Hang a gearmotor under the deck of a robot car. Take the deck's underside, the gearmotor's flat side, which is square to it, and the centre line as datums. The gearmotor has M3 screws on the centre line, 6.75 and 24.25 mm below the deck. The deck offers slots for M3: one on the centre line, with screw centres 6.6 to 10.4 mm from the gearmotor's side, and two at 15.5 mm, with centres 5.1 to 8.9 mm either side. A hook stands 1.1 mm proud of the gearmotor, 9.7 to 13.7 mm off the centre line and 13.1 to 17.9 mm below the deck, to the left or right by corner. Screw heads 4.5 mm across sit 14 mm either side. Nothing may hang lower than 31 mm. The wheel, 36 mm out, brings 2.3 N upward and 2 N sideways at the floor, 49 mm down. We need 40,000 a year.

It's an angle, and at this volume a progressive die makes it from S235 strip, 1.6 mm thick, which is then painted. The width of 20 mm passes between the neighbouring screw heads with 1.75 mm to spare on each side.

The hook reaches just inside that width, on either side, so I notch both edges 3.4 mm deep. The piece is then symmetric, and one serves every corner. The upright is 28.5 mm high and the foot 21 mm long.

Holes are 3.2 mm, a fine fit for M3, because the screws alone locate the drive. The foot uses one hole at 10.4 mm and two at 15.5 mm, 11 mm apart; two spare holes lie nearer the bend. At that spare row 13.6 mm of steel remains, and the wheel's moment of about 196 N mm gives 34 MPa.

The model, in build123d:

```python
"""Bracket. It is drawn upside down: z = 0 is the deck's underside, and +z points down from it. The foot lies on z = 0 and runs to +y; the upright's back, which meets the gearbox, is y = 0."""

from build123d import *

MOUNT_Y = 8.75
BRACKET_W, BRACKET_T, BRACKET_BEND, BRACKET_CORNER = 20, 1.6, 1.3, 3.5
BRACKET_DROP, BRACKET_H, BRACKET_FOOT = 15.5, 28.5, 21  # drop: from the deck to the axle
BRACKET_HOLE = 3.2  # ISO 273 fine, for M3: the screws locate bracket and gearbox
FOOT_SPARE, FOOT_MIDDLE, FOOT_OUTER, FOOT_SPREAD = 6.5, 10.4, 15.5, 5.5  # three rows of holes, from the upright's back; the first is spare, the second at its slot's end
NOTCH_MOUTH_W, NOTCH_ROOT_W, NOTCH_DEPTH, NOTCH_MOUTH_R, NOTCH_ROOT_R = 11.6, 8.4, 3.4, 2, 3.5
FOOT_HOLES = [(0, FOOT_MIDDLE), *[(i * FOOT_SPREAD, row) for row in (FOOT_OUTER, FOOT_SPARE) for i in (-1, 1)]]


def upright_edge():
    """One edge of the bracket's upright, as (x, height, corner radius). Its notch clears the gearmotor's hook."""
    edge, root = BRACKET_W / 2, BRACKET_W / 2 - NOTCH_DEPTH
    return [(edge, BRACKET_DROP - NOTCH_MOUTH_W / 2, NOTCH_MOUTH_R), (root, BRACKET_DROP - NOTCH_ROOT_W / 2, NOTCH_ROOT_R),
            (root, BRACKET_DROP + NOTCH_ROOT_W / 2, NOTCH_ROOT_R), (edge, BRACKET_DROP + NOTCH_MOUTH_W / 2, NOTCH_MOUTH_R), (edge, BRACKET_H, BRACKET_CORNER)]


knee = BRACKET_BEND + BRACKET_T
with BuildPart() as bracket:
    with BuildSketch(Plane.YZ):
        with Locations((knee, knee)):
            Circle(knee)
            Circle(BRACKET_BEND, mode=Mode.SUBTRACT)
        Rectangle(knee, knee, align=Align.MIN, mode=Mode.INTERSECT)
    extrude(amount=BRACKET_W / 2, both=True)
    with BuildSketch() as foot:
        with Locations((0, knee)):
            Rectangle(BRACKET_W, BRACKET_FOOT - knee, align=(Align.CENTER, Align.MIN))
        fillet(foot.vertices().group_by(Axis.Y)[-1], BRACKET_CORNER)
        with Locations(*FOOT_HOLES):
            Circle(BRACKET_HOLE / 2, mode=Mode.SUBTRACT)
    extrude(amount=BRACKET_T)
    with BuildSketch(Plane.XZ) as upright:
        rounded = upright_edge() + [(-x, z, radius) for x, z, radius in upright_edge()[::-1]]
        Polygon((BRACKET_W / 2, knee), *[point[:2] for point in rounded], (-BRACKET_W / 2, knee), align=None)
        for x, z, radius in rounded:
            fillet(upright.vertices().sort_by_distance((x, z, 0))[0], radius)
        with Locations((0, BRACKET_DROP - MOUNT_Y), (0, BRACKET_DROP + MOUNT_Y)):
            Circle(BRACKET_HOLE / 2, mode=Mode.SUBTRACT)
    extrude(amount=-BRACKET_T)

result = bracket.part
```
